Housing and cylinder of an air-operated magnetic gripper. Heights are from its mounting face.
- Piston: 32 mm bore, 24 mm stroke; its screw head, 8.5 mm wide, reaches down to 5.
- Latch disc: 31.06 mm, pressed in, underside at 6; air groove 23 to 29 mm wide below.
- Pole flange: 43.9 mm, seated at 52.5 on a 39 x 1.5 O-ring.
- Damper under it: 38.2 mm, 1.5 thick, rib 0.7 deeper.
- Cover: 44 mm pocket, from 48.2; M4 screws on a 38 mm square, down to 37.5.
- Adapters: M5 on a 38 mm square below; M5 on two sides, 24 mm apart, at 10 and 38; 20 mm boss, 1.5 high; 4 mm pin 20 mm off axis.
- One other side: two G1/8 fittings, 15 mm seals.
- That side and its opposite: two 4 mm round switches each, 23 mm apart.
- Proof 9 bar; 60 x 60 mm; 2,000 a year.

Four undercut switch slots run the full length, so I extrude the section in 6063-T6 and saw slices. The volume, at least 105 m of profile a year, carries a die. The square is 50 mm.

Turning adds the blind bore and a 43.92 mm spigot that centres the cover. A 1.2 mm step in the spigot squeezes the O-ring by 20%. Below it lie the damper's seat and a ring recess that spreads the release air.

The G1/8 holes are 10.3 mm deep. From the plain side they would break into the bore, so a land raises their face by 2.5 mm and leaves at least 1.05 mm of wall. Their floors must be milled flat: the 118° point of an 8.8 mm drill, run to full diameter at that depth, would reach 2.6 mm further and open the bore. The land is 16 mm wide, and its 0.5 mm corner radii leave 15 mm flat for the seal.

Grip air runs through a 1.2 mm drilling under the floor, started inside the port, to a 4 mm riser below the disc's groove. Release air climbs a 1.8 mm drilling in the wall. The seat for the disc is 31 mm, so the disc passes the bore freely before it presses.

CAD program (build123d, mm):

```python
"""Body."""

from math import radians, tan
from build123d import *

BORE = 32
EDGE = 0.3  # edge break and small lead-in
LEAD_IN = 0.5
PILOT_PLAY = 0.08  # off the diameter of each spigot, with room for the coats
PITCH = {4: 0.7, 5: 0.8}  # ISO 261 coarse threads
THREAD_RUN_OUT = 3  # pitches drilled beyond the full thread
TAP_LEAD = 1.5  # pitches that a bottoming tap goes beyond it
BODY_SIDE = 50
BODY_LENGTH = 48
BODY_CORNER = 3.5
PROFILE_R = 0.5
CHANNEL_WIDTH = 9.5
CHANNEL_DEPTH = 0.7
LAND_WIDTH = 16  # port land, flat over the 15 that a G1/8 seal takes
LAND_HEIGHT = 2.5
SWITCH_PITCH = 23
SWITCH_D = 4.3  # C-slot for 4 mm round cylinder switches, which slide in from the head
SWITCH_MOUTH = 3
SWITCH_DEPTH = 2.5  # to the slot's centre
SWITCH_LIP_R = 0.4
MOUNT_THREAD = 5
MOUNT_DEPTH = 8
SIDE_PITCH = 24
SIDE_ROWS = (10, 38)
HEAD_PITCH = 38
CENTRING_D = 20  # H8 recess
CENTRING_DEPTH = 2
DOWEL_D = 4  # H7, for an ISO 2338 pin
DOWEL_DEPTH = 5
DOWEL_OFFSET = 20
DOWEL_DRILL = 3.8
DOWEL_DRILL_DEPTH = 6
SPIGOT_D = 44
SPIGOT_HEIGHT = 4.5
GLAND_D = 42  # step for the front seal
GLAND_DEPTH = 1.2
BORE_LEAD = 1.2  # length of the piston seal's lead-in
BORE_LEAD_ANGLE = 20
RELIEF_D = 32.3  # run-out for the hone, behind the seal's track
RELIEF_WIDTH = 1.5
GALLERY_D = 36.4  # middle of the ring recess for the release air
GALLERY_WIDTH = 2
GALLERY_DEPTH = 2
FLOOR = 6
HEAD_RECESS_D = 10  # clears the piston screw
HEAD_RECESS_DEPTH = 2
PORT_THREAD = 9.728  # G1/8 port to ISO 16030
PORT_PITCH = 0.907
PORT_DRILL = 8.8
PORT_THREAD_DEPTH = 7.5  # full thread, where the standard asks 7.4
PORT_DEPTH = 10.3
GRIP_PORT_Z = 8
RELEASE_PORT_Z = 36
AIR_D = 1.8  # release drilling and holes of the latch disc
ORIFICE_D = 1.2  # cross drilling of the grip air, which limits the piston's speed
CROSS_DRILLING_Z = 4.4
RISER_D = 4  # wide enough for a drill that reaches down the bore
RISER_DEPTH = 2.5
AIR_CIRCLE = 26  # riser, air groove and holes of the latch disc
SCREW_PITCH = 38
COVER_THREAD = 4
COVER_THREAD_DEPTH = 11
LATCH_D = 31  # passes through the bore
LATCH_THICKNESS = 3.5
RING_DAMPER_THICKNESS = 1.5
CHANNEL_FLOOR = CHANNEL_WIDTH - 2 * CHANNEL_DEPTH
BORE_MOUTH = BORE + 2 * BORE_LEAD * tan(radians(BORE_LEAD_ANGLE))
PORT_FACE = BODY_SIDE / 2 + LAND_HEIGHT
PORT_TAPPED = PORT_THREAD_DEPTH + TAP_LEAD * PORT_PITCH
SWITCH_SPAN = BODY_SIDE - 2 * SWITCH_DEPTH
POLE_Z = BODY_LENGTH + SPIGOT_HEIGHT
GLAND_Z = POLE_Z - GLAND_DEPTH
LIP_Z = POLE_Z - RING_DAMPER_THICKNESS
SEAT_Z = FLOOR + LATCH_THICKNESS


def disc(outer, inner=0, z=0):
    """Sketch of a disc or ring on the axis, at height z."""
    with BuildSketch(Plane.XY.offset(z), mode=Mode.PRIVATE) as sketch:
        Circle(outer / 2)
        if inner:
            Circle(inner / 2, mode=Mode.SUBTRACT)
    return sketch.sketch


def rims(builder, *places):
    """The round edges at each (diameter, height)."""
    circles = builder.edges().filter_by(GeomType.CIRCLE)
    return [e for e in circles for d, z in places if abs(2 * e.radius - d) < 1e-4 and (e.arc_center - Vector(0, 0, z)).length < 1e-4]


def tapped_depth(thread, depth):
    return depth + TAP_LEAD * PITCH[thread]


def drilled_depth(thread, depth):
    return depth + THREAD_RUN_OUT * PITCH[thread]


def tapped_holes(thread, depth):
    """A countersunk blind hole with full thread to that depth, at each current location."""
    CounterSinkHole(thread / 2, thread / 2 + EDGE, tapped_depth(thread, depth), counter_sink_angle=90)
    Hole((thread - PITCH[thread]) / 2, drilled_depth(thread, depth))


def body_outline():
    """The body's square with its corner flats and port land."""
    with BuildSketch(mode=Mode.PRIVATE) as outline:
        Rectangle(BODY_SIDE, BODY_SIDE)
        chamfer(outline.vertices(), BODY_CORNER)
        with Locations((0, BODY_SIDE / 2)):
            Rectangle(LAND_WIDTH, 2 * LAND_HEIGHT)
        fillet(outline.vertices(), PROFILE_R)
    return outline.sketch


def body_section():
    """The body's extruded section: two side channels and four switch slots."""
    outline = body_outline()
    with BuildSketch(mode=Mode.PRIVATE) as section:
        add(outline)
        with PolarLocations(BODY_SIDE / 2, 2):
            Polygon((0, -CHANNEL_WIDTH / 2), (0, CHANNEL_WIDTH / 2), (-CHANNEL_DEPTH, CHANNEL_FLOOR / 2), (-CHANNEL_DEPTH, -CHANNEL_FLOOR / 2), align=None, mode=Mode.SUBTRACT)
        with GridLocations(SWITCH_PITCH, SWITCH_SPAN, 2, 2):
            Circle(SWITCH_D / 2, mode=Mode.SUBTRACT)
        with GridLocations(SWITCH_PITCH, BODY_SIDE, 2, 2):
            Rectangle(SWITCH_MOUTH, 2 * SWITCH_DEPTH, mode=Mode.SUBTRACT)
        lips = [v for v in section.vertices() if abs(abs(abs(v.X) - SWITCH_PITCH / 2) - SWITCH_MOUTH / 2) < 1e-4]
        fillet(lips, SWITCH_LIP_R)
    return section.sketch


with BuildPart() as body:
    extrude(body_outline(), BODY_LENGTH)
    ends = body.edges().group_by(Axis.Z)
    chamfer(ends[0] + ends[-1], EDGE)
    extrude(body_section(), BODY_LENGTH, mode=Mode.INTERSECT)
    # Spigot with the seal's step, the ring damper's seat and the air recess
    extrude(disc(SPIGOT_D - PILOT_PLAY, z=BODY_LENGTH), SPIGOT_HEIGHT)
    chamfer(rims(body, (SPIGOT_D - PILOT_PLAY, POLE_Z)), EDGE)
    extrude(disc(GLAND_D, z=GLAND_Z), GLAND_DEPTH, mode=Mode.SUBTRACT)
    extrude(disc(GALLERY_D + GALLERY_WIDTH, z=LIP_Z), RING_DAMPER_THICKNESS, mode=Mode.SUBTRACT)
    extrude(disc(GALLERY_D + GALLERY_WIDTH, GALLERY_D - GALLERY_WIDTH, LIP_Z), -GALLERY_DEPTH, mode=Mode.SUBTRACT)
    # Blind bore with the latch disc's seat
    with BuildSketch(Plane.XZ):
        Polygon((0, FLOOR), (LATCH_D / 2, FLOOR), (LATCH_D / 2, SEAT_Z - LEAD_IN), (BORE / 2, SEAT_Z), (BORE / 2, LIP_Z - BORE_LEAD), (BORE_MOUTH / 2, LIP_Z), (0, LIP_Z), align=None)
    revolve(axis=Axis.Z, mode=Mode.SUBTRACT)
    extrude(disc(RELIEF_D, z=SEAT_Z), RELIEF_WIDTH, mode=Mode.SUBTRACT)
    extrude(disc(HEAD_RECESS_D, z=FLOOR), -HEAD_RECESS_DEPTH, mode=Mode.SUBTRACT)
    # Centring recess and pin hole in the head face
    extrude(disc(CENTRING_D), CENTRING_DEPTH, mode=Mode.SUBTRACT)
    chamfer(rims(body, (CENTRING_D, 0)), EDGE)
    with Locations(Plane((DOWEL_OFFSET, 0, 0), z_dir=(0, 0, -1))):
        CounterSinkHole(DOWEL_D / 2, DOWEL_D / 2 + EDGE, DOWEL_DEPTH, counter_sink_angle=90)
        Hole(DOWEL_DRILL / 2, DOWEL_DRILL_DEPTH)
    # Threads for the cover, for head mounting and for side mounting
    with Locations((0, 0, BODY_LENGTH)), GridLocations(SCREW_PITCH, SCREW_PITCH, 2, 2):
        tapped_holes(COVER_THREAD, COVER_THREAD_DEPTH)
    with Locations(Rot(180, 0, 0)), GridLocations(HEAD_PITCH, HEAD_PITCH, 2, 2):
        tapped_holes(MOUNT_THREAD, MOUNT_DEPTH)
    rows = [Plane((side * BODY_SIDE / 2, 0, z), x_dir=(0, 1, 0), z_dir=(side, 0, 0)) for side in (-1, 1) for z in SIDE_ROWS]
    with Locations(*rows), GridLocations(SIDE_PITCH, 0, 2, 1):
        tapped_holes(MOUNT_THREAD, MOUNT_DEPTH)
    # G1/8 ports
    with Locations(*[Plane((0, PORT_FACE, z), z_dir=(0, 1, 0)) for z in (GRIP_PORT_Z, RELEASE_PORT_Z)]):
        CounterSinkHole(PORT_THREAD / 2, PORT_THREAD / 2 + EDGE, PORT_TAPPED, counter_sink_angle=90)
        Hole(PORT_DRILL / 2, PORT_DEPTH)
    # Grip air: under the floor, then up into the latch disc's groove
    with Locations(Plane((0, PORT_FACE, CROSS_DRILLING_Z), z_dir=(0, 1, 0))):
        Hole(ORIFICE_D / 2, PORT_FACE - AIR_CIRCLE / 2)
    with Locations((0, AIR_CIRCLE / 2, FLOOR)):
        Hole(RISER_D / 2, RISER_DEPTH)
    # Release air: up the wall into the ring recess
    with BuildSketch(Plane.XY.offset(RELEASE_PORT_Z)), Locations((0, GALLERY_D / 2)):
        Circle(AIR_D / 2)
    extrude(amount=LIP_Z - RELEASE_PORT_Z, mode=Mode.SUBTRACT)

result = body.part
```
